If a child holds a walking toy's legs, the last gear must slip on the crank before the gear teeth break. The crank's acetal hub is 8.8 mm across. Its end face, the datum here, has six radial grooves, 0.45 mm deep with 25° ramps, from 3 mm radius outward. A 3.5 mm shaft continues from it, carrying a spring 5.1 mm across that pushes toward the hub with 15 N.

An acetal pinion with 10 teeth, module 0.5, shifted +0.3, runs 9.17 mm from the shaft and reaches from 1.75 mm behind the datum to 2.4 mm ahead of it. There its larger wheel begins; the gearbox wall is 1.9 mm behind the datum. The gear runs at 60 rpm, 2.7 times slower than the pinion, and should slip below 0.07 N·m. 100,000 a year.

One moulding serves as gear and clutch half. The ratio asks for 27 teeth, shifted −0.3 to match the pinion. The body is PA6, because both pinion and hub are acetal.

The gear is hollow on the hub's side: a bore of 8.92 mm, 1.6 mm deep, rides on the hub and centres the teeth even while slipping. The remaining web is 1.3 mm thick, and the spring bears on its other face.

Six dogs, 0.4 mm high with 25° ramps, stand on the web inside the bore. With greased friction of 0.15 to 0.25 they climb at 15 × 3.8 × tan(33.5° to 39°) = 38 to 46 mN·m; the drag of teeth and bore adds to that. To slip, the gear lifts by 0.4 mm. It has 1.1 mm before it meets the pinion's wheel, and its teeth stay in mesh.

The gate's scar is sunk 0.5 mm into the face, outside the spring's seat.

The model, in FreeCAD:

```python
"""Output gear. Rides on the left crank's hub, which lies in its hollow, and lifts against the spring when the legs are held.

Z = 0 is the face under the spring. The hub's end face, the brief's datum, lies at Z = -1.3; Z runs from the hub toward the spring.
"""

import math
import FreeCAD as App
import Part
from FreeCAD import Vector

DRAFT = 0.7
GATE_SINK, GATE_POCKET = 0.5, 1.7  # keeps a gate's scar off the next piece
SHAFT = 3.5
MODULE, SHIFT, THINNING = 0.5, 0.3, 0.06
GEAR_PLAY = 0.12
OUTPUT_TEETH = 27
OUTPUT_WIDTH = 2.9
OUTPUT_WEB = 1.3
GEAR_GATE = (3.9, 0)
HUB = 8.8
DOGS, DOG_FROM, DOG_HEIGHT, DOG_FLANK = 6, 3.2, 0.4, 65


def posts(spots, d, start, end, draft=DRAFT):
    """Round bosses or holes along Z, d across at start and wider toward end."""
    height = abs(end - start)
    radii = d / 2, d / 2 + height * math.tan(math.radians(draft))
    if end < start:
        radii = radii[::-1]
    shapes = []
    for x, y in spots:
        foot = Vector(x, y, min(start, end))
        if draft:
            shapes.append(Part.makeCone(radii[0], radii[1], height, foot))
        else:
            shapes.append(Part.makeCylinder(d / 2, height, foot))
    return shapes


def lead_in(spots, d, at, way, size=0.3):
    """Chamfers the mouths of holes that run from Z = at in this way."""
    return posts(spots, d, at + way * size, at, 45)


def polar(radius, angle):
    return Vector(radius * math.cos(math.radians(angle)), radius * math.sin(math.radians(angle)), 0)


ORIGIN = [(0, 0)]


def teeth(count, shift=0, addendum=1):
    """A 20 degree involute gear with a tooth on +X and its root inside the base circle."""
    pressure, pitch = math.radians(20), MODULE * count / 2
    base, root, tip = pitch * math.cos(pressure), pitch - MODULE * (1.25 - shift), pitch + MODULE * (addendum + shift)

    def half(r):
        roll = math.acos(min(base / r, 1))
        return math.degrees((math.pi / 2 + 2 * shift * math.tan(pressure) - THINNING / MODULE) / count + math.tan(pressure) - pressure - math.tan(roll) + roll)

    radii = root, base, (base + tip) / 2, tip
    edges = []
    for k in range(count):
        angle = 360 * k / count
        a, b, c, d = [polar(r, angle - half(r)) for r in radii]
        h, g, f, e = [polar(r, angle + half(r)) for r in radii]
        following = polar(root, angle + 360 / count - half(root))
        edges += [
            Part.LineSegment(a, b).toShape(),
            Part.Arc(b, c, d).toShape(),
            Part.LineSegment(d, e).toShape(),
            Part.Arc(e, f, g).toShape(),
            Part.LineSegment(g, h).toShape(),
            Part.LineSegment(h, following).toShape(),
        ]
    return Part.Face(Part.Wire(edges))


def add_dogs(shape, root, way, height, inner):
    """Radial ridges of the clutch, from Z = root in this way."""
    slope = math.tan(math.radians(DOG_FLANK))
    foot = 0.25 + DOG_HEIGHT * slope
    section = [Vector(inner, side * (foot - up * slope), root + way * up) for side, up in ((-1, 0), (1, 0), (1, height), (-1, height))]
    dog = Part.Face(Part.makePolygon(section + section[:1])).extrude(Vector(HUB / 2 + 0.3 - inner, 0, 0))
    dogs = [dog.rotated(Vector(0, 0, 0), Vector(0, 0, 1), 360 * k / DOGS) for k in range(DOGS)]
    return shape.fuse(dogs).removeSplitter()


gear = teeth(OUTPUT_TEETH, -SHIFT).extrude(Vector(0, 0, -OUTPUT_WIDTH))
gear = gear.cut(posts(ORIGIN, HUB + GEAR_PLAY, -OUTPUT_WEB, -OUTPUT_WIDTH, 0))
gear = gear.cut(lead_in(ORIGIN, HUB + GEAR_PLAY, -OUTPUT_WIDTH, 1))
gear = gear.cut(posts(ORIGIN, SHAFT + 0.25, 0, -OUTPUT_WEB, 0))
gear = add_dogs(gear, -OUTPUT_WEB, -1, DOG_HEIGHT, DOG_FROM)
gear = gear.cut(posts([GEAR_GATE], GATE_POCKET, -GATE_SINK, 0, 5))

result = gear
Part.show(result)
```
